- Through axle that joins both drive wheels of a 700 g floor robot.
- Datum: robot centre, along the axle.
- Runs in two plain plastic bushes, 6 bore, whose outer ends are at ±14.5. Two bought collars, 6.02 bore with set screws, sit between the bushes and take the end float.
- An acetal gear, bore 5.95, is pressed on from 25 to 29 on the right and brings up to 0.114 N m.
- Wheel hubs: plastic, bore 3.95 and 15 deep, pressed on, inner faces at ±76. The tyres' middles are at ±85.
- Worst load: 80 N up on one tyre after a 10 cm drop.
- Indoors, 72 rpm, 30 a year.

The drop decides the diameter. From the bush to the tyre's middle is 70.5 mm, so 80 N bends the bar with 5.6 N m. At 6 mm that is 266 MPa, and drawn free-cutting steel yields at about 400. The hubs' 4 mm carried right through would see about 900 MPa and bend.

So the axle is 6 mm bright bar, 181 mm long, turned down to 4 mm only inside the hubs. There the lever is 9 mm and the stress 115 MPa. The turned ends are 14.5 long, 0.5 short of the bore's depth, so each hub stops on the shoulder and the shoulders set the track.

Knurls under the gear and hubs carry the torque. The collars fix the axle endways, so it needs no groove, which would weaken it where it bends most. Chamfers at the ends and shoulders start the press fits.

The model, in FreeCAD:

```python
"""Axle. Knurled under the output gear and the hubs, which stop on its shoulders; collars locate it, so it has no groove.

The knurls aren't drawn. z = 0 is the axle's left end and z points to the right, so the robot's centre is at z = 90.5.
"""

import FreeCAD as App
import Part
from FreeCAD import Vector

HUB_W = 18
TRACK = 170
LEAD_IN = 0.3
AXLE_D, AXLE_END_D, AXLE_END_L = 6, 4, 14.5  # plain from hub to hub, and turned down inside them
AXLE_L = TRACK - HUB_W + 2 * AXLE_END_L
diameter = AXLE_D
length = AXLE_L
first = (AXLE_END_D, AXLE_END_L)
last = (AXLE_END_D, AXLE_END_L)

profile = [
    (0, 0),
    (first[0] / 2 - LEAD_IN, 0),
    (first[0] / 2, LEAD_IN),
    (first[0] / 2, first[1]),
    (diameter / 2 - LEAD_IN / 2, first[1]),
    (diameter / 2, first[1] + LEAD_IN / 2),
    (diameter / 2, length - last[1] - LEAD_IN / 2),
    (diameter / 2 - LEAD_IN / 2, length - last[1]),
    (last[0] / 2, length - last[1]),
    (last[0] / 2, length - LEAD_IN),
    (last[0] / 2 - LEAD_IN, length),
    (0, length),
    (0, 0),
]
wire = Part.makePolygon([Vector(r, 0, z) for r, z in profile])
shaft = Part.Face(wire).revolve(Vector(0, 0, 0), Vector(0, 0, 1), 360)

result = shaft
Part.show(result)
```
